Background: in a 60:1 strain wave gear, this rigid toothed ring turns with the output. Datum: its face on the bearing's inner ring.
- Its partner has 118 external teeth, module 0.3, 25° flanks, 0.321 mm thick on a 35.4 mm pitch circle, tips at 35.58 mm. They span −0.3 to 5.7 mm, and from 1.7 mm up they thin evenly, to 0.275 mm at the upper end.
- A cam pushes them out by 0.27 mm mid-face and 0.32 mm at the upper end, at two opposite lobes, and draws them in as far between.
- No backlash to speak of; 54 N m at worst.
- Below: a 38 mm bore to centre in without play, with an O-ring step 40 mm across that this ring must close.
- Above, at 6 mm: an aluminium flange whose 50 mm bore centres on this ring without play. Its O-ring needs unbroken metal from 37.1 to 39.1 mm.
- M3 bolts pass at 12 places on a 44 mm circle, from 15° every 30°. A 2 mm dowel at 60° is held here.

A ratio of 60 with this ring turning takes 120 teeth, two more than the partner. The pitch circle is 36 mm.

Backlash is settled by the tooth space. At a lobe the partner's pitch line lies at a radius of 17.97 mm mid-face; there the space is 0.294 + 2 × 0.03 × tan 25° = 0.322 mm, against a tooth of 0.31. At the upper end it lies at 18.02 mm, where the space is 0.294 − 2 × 0.02 × tan 25° = 0.275 mm, against a tooth of 0.275: here the flanks close. The root circle of 36.36 mm clears the partner's tips by 0.07 mm at the upper end. Small arcs ease the tips where teeth enter.

The material is 42CrMo4, turned from quenched and tempered tube. The teeth are broached straight through all 8 mm, and the pilots are then ground true to them.

A 2 mm spigot of 38.015 mm presses into the bore below and closes the O-ring step. The outside, 50.015 mm, takes the flange with the same 0.015 mm of grip. Between tooth roots and bolt holes, 2 mm of plain face remains for the upper O-ring.

CAD program (CadQuery, mm):

```python
"""Circular spline. Origin: the face on the inner ring."""

from math import cos, radians, sin, tan
import cadquery as cq

BREAK = 0.3  # small edges and lead-ins
DEBURR = 0.15  # upper mouth of the dowel hole
PILOT_GRIP = 0.015  # circular spline and flange are pressed lightly on their pilots, so that no play sets the cam off centre
BOLT_HOLE = 3.5  # for the user's M3 bolts
OUTPUT_PCD, OUTPUT_PLACES = 44, 12
OUTPUT_ANGLES = [(k + 0.5) * 360 / OUTPUT_PLACES for k in range(OUTPUT_PLACES)]
PIN_D = 2
OUTPUT_DOWEL_ANGLE = 60
MODULE = 0.3
SPLINE_TEETH = 120
PRESSURE_ANGLE = 25
SPLINE_SPACE = 0.294  # on the pitch circle, for no backlash on the bent flexspline
SPLINE_ADDENDUM, SPLINE_DEDENDUM = 0.25, 0.18
TIP_EASE, TIP_EASE_H = 0.04, 0.1  # arcs at the circular spline's tips: teeth enter 0.03 clear or more, twice the wind-up at 54 N m
SPLINE_PITCH_D = MODULE * SPLINE_TEETH
SPLINE_TIP_D, SPLINE_ROOT_D = SPLINE_PITCH_D - 2 * SPLINE_ADDENDUM, SPLINE_PITCH_D + 2 * SPLINE_DEDENDUM
INNER_BORE = 38
SPLINE_D, SPLINE_H = 50, 6
SPIGOT_H = 2  # centres it in the inner ring


def polar(d, angle):
    """The point at that angle on a circle of diameter d."""
    return d / 2 * cos(radians(angle)), d / 2 * sin(radians(angle))


def spline_flank(side):
    """One flank of the circular spline's tooth space on the x axis: the root, then three points of the arc that eases the tip."""
    knee = SPLINE_TIP_D / 2 + TIP_EASE_H
    half = lambda r: SPLINE_SPACE / 2 - (r - SPLINE_PITCH_D / 2) * tan(radians(PRESSURE_ANGLE)) + TIP_EASE * (max(knee - r, 0) / TIP_EASE_H) ** 2
    return [(r, side * half(r)) for r in (SPLINE_ROOT_D / 2, knee, knee - TIP_EASE_H / 2, knee - 1.1 * TIP_EASE_H)]


def spline_space():
    """One tooth space of the circular spline."""
    left, right = spline_flank(1), spline_flank(-1)
    return (
        cq.Workplane("XY", origin=(0, 0, -SPIGOT_H))
        .moveTo(*left[0])
        .lineTo(*left[1])
        .threePointArc(left[2], left[3])
        .lineTo(*right[3])
        .threePointArc(right[2], right[1])
        .lineTo(*right[0])
        .close()
        .extrude(SPIGOT_H + SPLINE_H)
    )


outside, spigot = SPLINE_D + PILOT_GRIP, INNER_BORE + PILOT_GRIP
spline = (
    cq.Workplane("XY")
    .circle(outside / 2)
    .extrude(SPLINE_H)
    .faces("<Z")
    .edges()
    .chamfer(BREAK)
    .union(cq.Workplane("XY").circle(spigot / 2).extrude(-SPIGOT_H))
    .faces(">Z")
    .workplane()
    .hole(SPLINE_TIP_D)
    .faces("<Z or >Z")
    .edges()
    .chamfer(BREAK)
)
spline = (
    spline.faces(">Z")
    .workplane()
    .pushPoints([polar(OUTPUT_PCD, a) for a in OUTPUT_ANGLES])
    .hole(BOLT_HOLE)
    .faces(">Z")
    .workplane()
    .pushPoints([polar(OUTPUT_PCD, OUTPUT_DOWEL_ANGLE)])
    .cskHole(PIN_D, PIN_D + 2 * DEBURR, 90)
)

space = spline_space().val()
spaces = cq.Workplane("XY").polarArray(0, 0, 360, SPLINE_TEETH).eachpoint(lambda loc: space.moved(loc))

result = spline.cut(spaces)
```
